This cover closes the top and sides of a benchtop centrifuge. In mm: x rearward, y left of the rotor axis, z above the bench.

- It drops over a floor 526 wide at z 20. Two rear posts have rear faces at x 263 and tops at z 271.
- Hinges clamp it to the posts: M5, x 249.5, y ±161, ±199. A 300 N gas spring loads them.
- Top openings: 416 round on the axis for a seal; 42 x 20 at x -234, y ±184; 52 x 26 at x 174, y 218.
- Right side: breaker 22 x 44 at x -190.5, z 55; inlet 27.5 x 20 at x 197, z 41.
- The front takes a steel panel, welded between the sides by flanges 17 deep.
- The rear takes a service cover on M4 screws: four into this part at y ±120, z 259 and y ±254, z 165; two through it into the floor's upturned rear edge at y ±254, z 48.
- Earth: an M4 stud in the rear, y -254, z 100.
- A fan of 76 bore draws air through the sides. Fingers stay out.
- A separate ring stops rotor fragments.
- Wiped with ethanol; 1,000 a year.

Because a separate ring stops fragments, the cover has mainly to enclose the machine; the posts take the hinges' load. It is 2 mm DC01 sheet, laser-cut and folded, with deck and both sides in one piece. No seam crosses the deck, where spills are wiped up.

A 22 mm return runs round the sides and top of the rear. It stiffens the edge and gives the service cover something to screw to. The returns are mitred, with reliefs at the corners, so the three folds meet without overlapping. They are folded first, while the sheet is still open.

Each side has 23 slots of 56 x 5 mm. The front panel's flanges cover the first 5 mm of the 17 front ones. Together the slots still open about 119 cm², against 45 cm² for the fan's bore, so they do not throttle it. At 5 mm wide they keep fingers out.

The breaker and inlet openings are 0.2 mm larger than the units' cut-outs, because 0.08 mm of powder builds up on each edge. The earth point is masked from the powder.

The part in CadQuery (millimetres):

```python
"""Housing. Deck and both sides in one sheet, with a mitred return round the rear."""

import cadquery as cq

FRONT, REAR, HALF, FLOOR, DECK = -271, 265, 267.5, 20, 273
SHEET = 2
PLATE = 4
RETURN = 22
VENT_L, VENT_W, VENT_PITCH, VENT_Z = 56, 5, 10, 94.5
VENTS = [(x, VENT_Z + VENT_PITCH * row) for x, rows in ((-231, 17), (133, 3), (194, 3)) for row in range(rows)]
BREAKER, BREAKER_CUT = (-190.5, 55), (22, 44)
INLET, INLET_CUT = (197, 41), (27.5, 20)
CLINCH = {4: 5.4, 6: 8.7}  # holes for self-clinching nuts
BACK_SCREWS = [(side * y, z) for y, z in ((120, 259), (254, 165)) for side in (-1, 1)]
BASE_SCREWS = [(-254, 48), (254, 48)]
PAINT_ROOM = 0.2
LID_UNDER = 281
LID_SEAM = LID_UNDER + SHEET
HINGE_X = 258
HINGES = (-180, 180)
LEAF_T = 10
BRACKET_T = 6
BRACKET_EYE = 31
STRUT_Y = 220
STRUT_TOP = (174, LID_SEAM + LEAF_T + BRACKET_T - BRACKET_EYE)
STRUT_WAY, STRUT_SLOT = (STRUT_TOP[0], STRUT_Y - 2), (52, 26)
FORK_SCREWS = [(-8.5, -19), (-8.5, 19)]
WALL_X = -232
HOOKS = (-184, 184)
STRIKE_X = WALL_X - PLATE / 2
BEZEL = (42, 20)
DECK_HOLE = 208
HOUSING_EARTH = (-254, 100)

rear = cq.Workplane("YZ", origin=(REAR, 0, 0))
deck = cq.Workplane("XY", origin=(0, 0, DECK))

housing = (
    cq.Workplane("XY", origin=((FRONT + REAR) / 2, 0, FLOOR))
    .box(REAR - FRONT, 2 * HALF, DECK - FLOOR, centered=(True, True, False))
    .edges("(>X or >Z) exc (<X or <Z)")
    .fillet(2 * SHEET)
    .faces("<X or <Z")
    .shell(-SHEET)
)

# service opening and mitres
housing = housing.cut(rear.rect(2 * (HALF - RETURN), 2 * (DECK - RETURN)).extrude(-2 * SHEET))
for side in (-1, 1):
    housing = housing.cut(
        rear.transformed(offset=(side * HALF, DECK, 0), rotate=(0, 0, side * 45))
        .rect(4 * RETURN, 1.5)
        .extrude(-2 * SHEET)
    )

# corner reliefs
housing = housing.cut(
    deck.pushPoints([(REAR, -HALF), (REAR, HALF)]).box(5 * SHEET, 5 * SHEET, 5 * SHEET)
)

housing = housing.cut(
    cq.Workplane("XZ").pushPoints(VENTS).slot2D(VENT_L, VENT_W).extrude(HALF, both=True)
)
for place, size in ((BREAKER, BREAKER_CUT), (INLET, INLET_CUT)):
    housing = housing.cut(
        cq.Workplane("XZ")
        .center(*place)
        .rect(size[0] + PAINT_ROOM, size[1] + PAINT_ROOM)
        .extrude(HALF)
    )

housing = housing.cut(deck.circle(DECK_HOLE).extrude(-SHEET))
for points, size, radius in (
    ([(STRIKE_X, y) for y in HOOKS], BEZEL, 5),
    ([STRUT_WAY], STRUT_SLOT, 11),
):
    housing = housing.cut(
        deck.pushPoints(points).rect(*size).extrude(-SHEET).edges("|Z").fillet(radius)
    )

hinge_screws = [(HINGE_X + dx, y + dy) for y in HINGES for dx, dy in FORK_SCREWS]
housing = housing.cut(deck.pushPoints(hinge_screws).circle(5.5 / 2).extrude(-SHEET))
for points, d in ((BACK_SCREWS, CLINCH[4]), (BASE_SCREWS, 5), ([HOUSING_EARTH], 4)):
    housing = housing.cut(rear.pushPoints(points).circle(d / 2).extrude(-SHEET))

result = housing
```
